Inside a shut, dustproof aluminium box, this part carries the electrical units and passes their heat to the box's back wall. The box is 402 mm wide and 277 high inside, with a 4 mm wall. Two posts behind it have M4 threads 185 mm either side of the wall's centre, 62 mm above and 78 below it. The units, as width, height and depth, are a mower drive of 90 × 140 × 125 mm that sheds 90 W through its back, a contactor of 45 × 50 × 100 and a motor driver of 90 × 70 × 35. Their fixing holes are 108, 63 and 108 mm apart. A 120 × 80 mm circuit board has two rows of three holes, 55 mm apart along the rows and 70 between them. Cables leave through the floor. Ten are needed yearly.

Heat decides the thickness. If the drive's 90 W crossed to the wall only under its own 90 × 140 mm, a 0.1 mm air gap would cost about 27 K. Spread evenly over the whole plate, the same gap would cost about 4 K. Aluminium 8 mm thick carries the heat only some 65 mm past the drive, so the gap really costs about 11 K, still less than half. So the plate is 8 mm aluminium, 396 × 212 mm, and lies flat on the wall.

It leaves 3 mm at each side and about 32 mm above and below for cables. The drive sits over the contactor on one side, and the motor driver over the board on the other. Four 4.5 mm holes let the screws pass through plate and wall into the posts, so the same screws hold the box. The units screw into M4 threads, two diameters deep, and the board's spacers into M3. The outline and the clearance holes come from the laser, and the threads are made afterwards.

The model, in FreeCAD:

```python
"""Sprayer plate."""

import FreeCAD as App
import Part
from FreeCAD import Vector

SIDES = (-1, 1)
CLEAR = {3: 3.4, 4: 4.5, 5: 5.5, 6: 6.6, 8: 9, 10: 11, 12: 13.5}
TUBE = 40
HIGH = 660
TOP = HIGH + TUBE / 2
RACK_HOLES = (180, 320)
SPRAY_BOX, SPRAY_BOX_Z, SPRAY_POST_X = (410, 285, 170), 938, 185
SPRAY_BOX_FIX = [(x * SPRAY_POST_X, TOP + z - SPRAY_BOX_Z) for x in SIDES for z in RACK_HOLES]
COLD_PLATE = 8
CONTACTOR = (90, 80, 70)
CABINET_UNITS = {  # units in another cabinet: size and place on its own plate; only the mast driver's size is used here
    "Computer": ((170, 120, 60), (-60, 175)),
    "Receiver": ((80, 70, 30), (115, 175)),
    "Converter": ((150, 90, 45), (-70, 50)),
    "Steering driver": ((100, 80, 35), (105, 50)),
    "Contactor": (CONTACTOR, (-115, -160)),
    "Second contactor": (CONTACTOR, (-115, -258)),
    "Safety relay": ((100, 100, 110), (-8, -60)),
    "Stop receiver": ((50, 36, 30), (-75, 256)),
    "Fuse block": ((140, 90, 45), (99, -160)),
    "Mast driver": ((90, 70, 35), (110, -30)),
    "Control converter": ((80, 60, 35), (-120, -32)),
    "Blade fuses": ((90, 40, 35), (2, -228)),
    "Tow switch": ((40, 40, 50), (-8, -284)),
    "Buffer battery": ((110, 56, 75), (110, -274)),
}
SPRAY_UNITS = {"Mower drive": ((90, 140, 125), (-118, 30)), "Mower contactor": ((45, 50, 100), (-120, -78)), "Mast driver": (CABINET_UNITS["Mast driver"][0], (70, 70))}
BOARD_AT = (70, -50)
BOARD_HOLES = [(x * 55, y * 35) for x in (-1, 0, 1) for y in SIDES]
EAR = 9


def circles(d, points):
    return [Part.makeCylinder(d / 2, COLD_PLATE + 2, Vector(x, y, -1)) for x, y in points]


def ears(size, centre=(0, 0)):
    return [(centre[0] + s * (size[0] / 2 + EAR), centre[1]) for s in SIDES]


width, height = SPRAY_BOX[0] - 14, 212
plate = Part.makeBox(width, height, COLD_PLATE, Vector(-width / 2, -height / 2, 0))
plate = plate.makeFillet(8, [e for e in plate.Edges if abs(e.BoundBox.ZLength - COLD_PLATE) < 0.01])

holes = circles(CLEAR[4], SPRAY_BOX_FIX)
holes += circles(4, [p for size, centre in SPRAY_UNITS.values() for p in ears(size, centre)])
holes += circles(3, [(BOARD_AT[0] + x, BOARD_AT[1] + y) for x, y in BOARD_HOLES])

result = plate.cut(holes)
Part.show(result)
```
